Each sliding door leaf at a server aisle runs in a floor guide, and this piece holds the guide in front of the door post. Taking the post's centreline, its front seat and the floor as datum, the post has M6 threads 22.5 mm to each side, 34 mm up. The guide, 36 mm wide, is held by two M4 screws from above, 41 mm to each side and 34 mm forward, which reach 2.5 mm below its underside; that underside may be at most 5 mm up. A leaf can push the guide away from the post with 250 N, 21 mm above the floor, and someone may tread on it with 1,000 N. The floor can be 1.5 mm higher or lower than the post's foot. 1,200 a year, the same for left and right.

Held in free air, a 3 mm angle would not survive the tread: 1,000 N at 32.5 mm is 32 N m on a leg that yields below 20 N m at its screw holes. The floor has to carry it. The leg's holes are therefore upright slots, 7 × 10 mm, which give an M6 screw 2 mm of travel each way, so the foot can be let down onto the floor before tightening.

The leaf's push remains: 250 × 19.5 = 4.9 N m at the bend, about 50 MPa in S235. A closed leaf pushes 34 mm off centre, and the twist brings this to about 90 MPa.

The leg is 66 mm wide and 50 mm high. The foot widens to a pad of 124 × 36 mm, as wide as the guide and long enough for both screws. Its M4 holes are tapped straight into the 3 mm sheet, which covers the screws' 2.5 mm reach. Laser cut, bent, drilled and tapped, tumbled, then coated with the M4 threads plugged and a pad 12 mm wide and 16 mm high masked on the leg's front at each slot, where the M6 screw's toothed washer earths the bracket.

The model, in OpenSCAD:

```openscad
// Door bracket.

$fn = 96;

GAUGE = [-22.5, 22.5];  // two rows of fixings on a tube's face
CLEAR = 7;  // M6
SUNK_D = 4;
FOOT_T = 3;
CORNER = 4;
DOOR_W = 66;
DOOR_LEG = 50;
DOOR_SCREW_Z = 34;
DOOR_SLOT = 10;  // lets the bracket down onto an uneven floor, which then bears a tread
GUIDE_L = 152;
GUIDE_W = 36;
GUIDE_OUT = 34;
GUIDE_SCREWS = [-41, 41];  // a patch locks them; 0.3 N m over its drag, which the acetal bears
GUIDE_SHIFT = 14;  // each guide sits outward of its post, on its own pair of holes
PAD_L = GUIDE_L - 2 * GUIDE_SHIFT;  // the door bracket's foot under the guide

pad_x = GUIDE_OUT - GUIDE_W / 2;
eps = 0.01;

function arc(c, r, from, to, n = 24) =
    [for (i = [0:n]) let (a = from + (to - from) * i / n) c + r * [cos(a), sin(a)]];

// Sheet bent at a radius of t: the leg's back lies on x = 0, the foot's underside on z = 0.
module angle(t, width, leg, foot, corner) {
    bend = [2 * t, 2 * t];
    intersection() {
        rotate([90, 0, 0])
            linear_extrude(width, center = true)
                polygon(concat(
                    [[foot, 0], [foot, t]],
                    arc(bend, t, 270, 180),
                    [[t, leg], [0, leg]],
                    arc(bend, 2 * t, 180, 270)
                ));
        // rounds the leg's upper corners
        translate([-eps, 0, 0])
            rotate([90, 0, 90])
                linear_extrude(foot + 2 * eps)
                    hull() {
                        translate([-width / 2, 0])
                            square([width, t]);
                        for (side = [-1, 1])
                            translate([side * (width / 2 - corner), leg - corner])
                                circle(corner);
                    }
    }
}

module pad() {
    translate([GUIDE_OUT, 0, 0])
        linear_extrude(FOOT_T)
            offset(CORNER)
                square([GUIDE_W - 2 * CORNER, PAD_L - 2 * CORNER], center = true);
}

// Fills the inner corner between the angle's side and the pad.
module corner_fillet(r) {
    linear_extrude(FOOT_T)
        translate([pad_x - r, DOOR_W / 2])
            difference() {
                translate([0, -eps])
                    square([r + eps, r + eps]);
                translate([0, r])
                    circle(r);
            }
}

// Upright slot through the leg.
module slot(length, d) {
    rotate([90, 0, 90])
        linear_extrude(FOOT_T + 2 * eps)
            hull()
                for (side = [-1, 1])
                    translate([0, side * (length - d) / 2])
                        circle(d = d);
}

difference() {
    union() {
        angle(FOOT_T, DOOR_W, DOOR_LEG, GUIDE_OUT, CORNER);
        pad();
        corner_fillet(FOOT_T);
        mirror([0, 1, 0])
            corner_fillet(FOOT_T);
    }

    for (y = GAUGE)
        translate([-eps, y, DOOR_SCREW_Z])
            slot(DOOR_SLOT, CLEAR);

    // tapped M4
    for (y = GUIDE_SCREWS)
        translate([GUIDE_OUT, y, -eps])
            cylinder(h = FOOT_T + 2 * eps, d = SUNK_D);
}
```
